Wheel body of a robot's direct-drive wheel. It turns round a standing axle and ties tyre, magnets and brake together. z runs outboard from the motor's middle, in mm.

- Magnet ring: 169.94 outside, z −13.5 to 13.5, bonded in.
- Ball bearing 6203 (40 × 12), z 15 to 27; its outer ring turns with the wheel.
- Two floating brake discs with a 47.2 hexagon bore, between z 13.5 and 19.7. The brake, 92 across, ends at z 21.5; the windings reach z 17.
- Airless tyre for a 180 rim, its bead 50 wide about z 2. A ring of 194 × 156 × 3 holds it outboard, by six M4 screws at radius 86.
- Inboard cover with a 169.94 spigot, against z −30, by six M4 screws at radius 92.5. An O-ring round the spigot seals against the hub's bore, between z −28 and −25.
- A 35 × 7 sealing cap closes the centre, which must open for assembly.
- Torque: 20 N m peak from the motor, 12 N m from the brake. Wheel load: up to 265 N.
- Outdoors, wet. Forty a year.

Magnets and bearing must run true to each other across a small air gap, so I turn the 170 mm magnet bore and the 39.98 mm bearing seat in one chucking, from a slice of 6061-T6 bar. The bearing's outer ring turns, hence the tight seat.

The bore stops at a shoulder at z 13.5, which locates the magnet ring. Beyond it a cavity of 162 mm runs to z 22.5 and clears the brake by 1 mm. A milled hexagon, 47 mm across flats, stands in that cavity round the bearing seat and drives both discs. At its flats 3.5 mm of wall remains.

Outside, the rim is 180 mm with a 194 mm flange inboard. The outboard side has no flange, so the tyre comes off once its ring is unscrewed. The ring's threads sit where the wall thickens past the magnets, and are 8 mm deep.

Six pockets, 4 mm deep, lighten the outer face and leave spokes 12 mm wide. Powder coating keeps the weather off, with the seats and the hexagon masked: 0.08 mm of powder on each flat would leave the discs only 0.04 of their 0.2 mm play.

CAD program (build123d, mm):

```python
"""Hub. Open at its centre: a mandrel through the outer bearing and the axle's bore leads the stator past the magnets, and pushes it out again."""

from math import cos, radians, sin
from build123d import *

PITCH = {3: 0.5, 4: 0.7, 5: 0.8, 6: 1.0}
LEAD_IN = 0.5
TYRE_Z = 2  # the tyre's middle
RIM_D, FLANGE_D, RIM_HALF, FLANGE_T = 180, 194, 24, 3
RIM_START, RIM_END, MOUTH_Z = TYRE_Z - RIM_HALF, TYRE_Z + RIM_HALF, -30
FACE_Z = RIM_END + FLANGE_T
BOSS_D = 52
HUB_BOSS_Z = 36
SPOKES, SPOKE_W, POCKET_RADII, POCKET_DEEP, POCKET_CORNER = 6, 12, (34, 72), 4, 6
WHEEL_SCREWS, COVER_SCREW_R, RING_SCREW_R, RING_THREAD, RING_BORE, RING_PLAY = 6, 92.5, 86, 8, 156, 0.3
BEARING_OD = 40
BEARING_W = 12
BEARING_RELIEF_D = 31
OUTER_BEARING_Z = 15
BORE_TIGHT = 0.02
SEAL_OD, SEAL_W = 35, 7  # the sealing cap
ROTOR_OD = 170
ROTOR_HALF = 13.5
CAVITY_D = 162
CAVITY_Z = 22.5
DRIVE_AF = 47
DRIVE_CORNER = 3


def polar(radius, angle):
    return radius * cos(radians(angle)), radius * sin(radians(angle))


def outline(points, corner=0, plane=Plane.XY):
    with BuildSketch(plane) as sketch:
        Polygon(*points, align=None)
        if corner:
            fillet(sketch.vertices(), corner)
    return sketch.sketch


def half_section(*points):
    """Half a turned piece, as (radius, z)."""
    return outline(points, plane=Plane.XZ)


def holes(d, places, length=16):
    """Through holes along each place's z axis."""
    with Locations(*places):
        Cylinder(d / 2, length, mode=Mode.SUBTRACT)


def tapped(d, places, deep):
    """Blind threads down each place's z axis, with the tap drill running four pitches on."""
    core, end = (d - PITCH[d]) / 2, -deep - 4 * PITCH[d]
    tool = revolve(half_section((0, 1), (d / 2, 1), (d / 2, -deep), (core, -deep), (core, end), (0, end - 0.6 * core)), Axis.Z, mode=Mode.PRIVATE)
    with Locations(*places):
        add(tool, mode=Mode.SUBTRACT)


def hub_pocket():
    with BuildSketch() as pocket:
        Circle(POCKET_RADII[1])
        Circle(POCKET_RADII[0], mode=Mode.SUBTRACT)
        root = SPOKE_W / 2 / sin(radians(180 / SPOKES))
        x, y = polar(RIM_D, 180 / SPOKES)
        Polygon((root, 0), (root + x, -y), (root + x, y), align=None, mode=Mode.INTERSECT)
        fillet(pocket.vertices(), POCKET_CORNER)
    return pocket.sketch


def drive_hexagon(play=0):
    with BuildSketch() as hexagon:
        RegularPolygon((DRIVE_AF + play) / 2, 6, major_radius=False)
        fillet(hexagon.vertices(), DRIVE_CORNER)
    return hexagon.sketch


COVER_HOLES, RING_HOLES = [[polar(radius, 360 / WHEEL_SCREWS * (k + 0.5)) for k in range(WHEEL_SCREWS)] for radius in (COVER_SCREW_R, RING_SCREW_R)]
SEAT_R, PILOT_R = (BEARING_OD - BORE_TIGHT) / 2, (RING_BORE - RING_PLAY) / 2
SEAT_END = OUTER_BEARING_Z + BEARING_W
HUB_INSIDE = [(ROTOR_OD / 2 + 1, MOUTH_Z), (ROTOR_OD / 2, MOUTH_Z + 1.7), (ROTOR_OD / 2, ROTOR_HALF),
              (SEAT_R + LEAD_IN, ROTOR_HALF), (SEAT_R, ROTOR_HALF + LEAD_IN), (SEAT_R, SEAT_END), (BEARING_RELIEF_D / 2, SEAT_END)]
HUB_OUTSIDE = [(BOSS_D / 2 - 4, HUB_BOSS_Z), (BOSS_D / 2, FACE_Z), (PILOT_R - LEAD_IN, FACE_Z), (PILOT_R, FACE_Z - LEAD_IN), (PILOT_R, RIM_END), (RIM_D / 2 - 1, RIM_END),
               (RIM_D / 2, RIM_END - 2), (RIM_D / 2, RIM_START), (FLANGE_D / 2, RIM_START)]
HUB_CAP_SEAT = [(SEAL_OD / 2 + LEAD_IN, HUB_BOSS_Z), (SEAL_OD / 2, HUB_BOSS_Z - 1), (SEAL_OD / 2, HUB_BOSS_Z - SEAL_W), (BEARING_RELIEF_D / 2, HUB_BOSS_Z - SEAL_W)]

with BuildPart() as hub:
    revolve(half_section(*HUB_CAP_SEAT[::-1], *HUB_OUTSIDE, (FLANGE_D / 2, MOUTH_Z), *HUB_INSIDE), Axis.Z)
    with BuildSketch(Plane.XY.offset(ROTOR_HALF)):
        Circle(CAVITY_D / 2)
        add(drive_hexagon(), mode=Mode.SUBTRACT)
    extrude(amount=CAVITY_Z - ROTOR_HALF, mode=Mode.SUBTRACT)
    with BuildSketch(Plane.XY.offset(FACE_Z)):
        with PolarLocations(0, SPOKES):
            add(hub_pocket())
    extrude(amount=-POCKET_DEEP, mode=Mode.SUBTRACT)
    holes(4, [(*p, MOUTH_Z) for p in COVER_HOLES], 2 * (RIM_START - MOUTH_Z))
    tapped(4, [(*p, RIM_END) for p in RING_HOLES], RING_THREAD)

result = hub.part
```
